An inductive sensor under a sliding gripper jaw needs a target that can be shifted along the jaw to set the switching point. The target runs in a slot in the jaw's underside. Heights are from the upper face of the slot's lips. The slot is 9.4 wide and 1.2 high, and 2 high over its middle 5 mm. The neck between the lips is 6.8 wide and 1.9 deep. The slot's closed end has 3.2 mm corner radii.

An M2.5 screw spindle lies along the slot, axis at +0.1, and shifts the target. The sensor's face is at −2.9 and switches at 1.5 mm. The body's floor is at −2.0, with a channel 3 wide down to −3.0. Grease and some damp. Three per gripper, 900 a year.

The sensor only sees metal within 1.5 mm and the spindle is 1.75 mm away, so the target must reach down past it. A lug 2.6 mm wide goes to −2.4, which is 0.5 mm from the sensor. It runs in the 3 mm channel with 0.2 mm at each side.

Wings 9.2 wide and 1.1 high carry the cam on the lips and keep it from turning with the spindle. A ridge 4.2 wide and 1.9 high gives the M2.5 thread metal above it. The cam is only 3 mm long, which still holds over six threads and leaves it most of the slot to travel in. Its rear corners have 2.8 mm radii, which lead it in and let it come close to the slot's end.

Free-cutting steel is right for an inductive sensor. I mill it on the end of a round bar, part it off, tap it in a jig and zinc plate it.

The part in CadQuery (millimetres):

```python
"""Switching cam. Its z = 0 lies on the lips of the jaw's T-slot, its x = 0 is its front."""

import cadquery as cq

JAW_PLAY = 0.1  # between the jaw's underside and the body's floor
FLOOR_Z = 27.2
JAW_BOTTOM = FLOOR_Z + JAW_PLAY
CAM_NECK_W, CAM_LIP, CAM_SLOT_W, CAM_SLOT_H = 6.8, 1.9, 9.4, 2  # T-slot under the jaw
CAM_WING_H = 1.2
CAM_Z = JAW_BOTTOM + CAM_LIP
CAM_PLAY = 0.1
CAM_L, CAM_REAR_R, CAM_RIDGE = 3, 2.8, 4.2  # so short that it can be set to signal open, gripped or closed
LUG_W, LUG_Z = 2.6, 26.8  # stands under the jaw, nearer to the sensor than all other steel
SPINDLE_D = 2.5
SPINDLE_Z = 29.3

cam = cq.Workplane("YZ")
for width, high in ((CAM_SLOT_W - 2 * CAM_PLAY, CAM_WING_H - CAM_PLAY), (CAM_RIDGE, CAM_SLOT_H - CAM_PLAY)):
    cam = cam.moveTo(0, high / 2).rect(width, high).extrude(-CAM_L)
for width, low in ((CAM_NECK_W - 2 * CAM_PLAY, CAM_LIP - JAW_PLAY), (LUG_W, CAM_Z - LUG_Z)):
    cam = cam.moveTo(0, -low / 2).rect(width, low).extrude(-CAM_L)
cam = cam.moveTo(0, SPINDLE_Z - CAM_Z).circle(SPINDLE_D / 2).cutBlind(-CAM_L)

plan = (  # the round rear leads it in, and fits the slot's end
    cq.Workplane("XY")
    .box(CAM_L, CAM_SLOT_W - 2 * CAM_PLAY, 2 * CAM_SLOT_W)
    .translate((-CAM_L / 2, 0, 0))
    .edges("|Z and <X")
    .fillet(CAM_REAR_R)
)

result = cam.intersect(plan)
```
